In a stepper, a 13.7 mm round steel shank slides fore and aft through an upright steel column, 50 mm outside with a 4 mm wall, to set the step height. An M10 × 1.5 hand screw enters from the front and pushes the shank back, against up to 6.5 kN. This part guides the shank and takes the screw's force into the column. Measured from the column's axis, the shank's front end travels from 13 mm in front to 5 mm behind. A keyway 6 mm wide in its left side needs a fixed stop 33 mm behind the axis. The shank's square head comes as near as 39 mm behind, and the hand knob's hub as near as 33 mm in front. Make 30,000 a year.

One piece should hold both thread and bore, so that screw and shank stay in line. I turn it from 24 mm mild steel bar, 66 mm long, and weld it through the column. It ends 28 mm in front of the axis and 38 mm behind, just clear of the shank's head.

The front 12.8 mm is threaded M10, and a cone 1.2 mm long opens from there to the bore. With 6.5 kN spread over the screw's root cylinder, π × 8.5 × 12.8 mm, the nominal shear is 19 MPa. Behind the thread a 14 mm bore runs for 52 mm and leaves the shank 0.3 mm of play. It begins 14 mm in front of the axis, 1 mm beyond the shank's foremost position.

An M5 cross hole on the left, 33 mm behind the axis, takes the stop screw. It lies 8 mm outside the column, so the screw can be reached, and it has 5 mm of wall for its thread.

The part in CadQuery (millimetres):

```python
"""Carrier guide. z runs backward from the column's axis, and x to the right. M10 for the knob's bolt in front, and M5 for the stop screw."""

import cadquery as cq

tube_d = 50
guide_d = 24
guide_front = -28
guide_back = 38
guide_thread = 14
shank_d = 14
stop_y = 33

guide_step = guide_front + guide_thread

r, bore = guide_d / 2, shank_d / 2
guide = (
    cq.Workplane("XZ")
    .polyline([(5, guide_front), (r, guide_front), (r, guide_back), (bore, guide_back), (bore, guide_step), (5, guide_step - 1.2)])
    .close()
    .revolve(360, (0, 0, 0), (0, 1, 0))
)

stop_hole = cq.Workplane("YZ", origin=(0, 0, stop_y)).circle(5 / 2).extrude(-tube_d)

result = guide.cut(stop_hole)
```
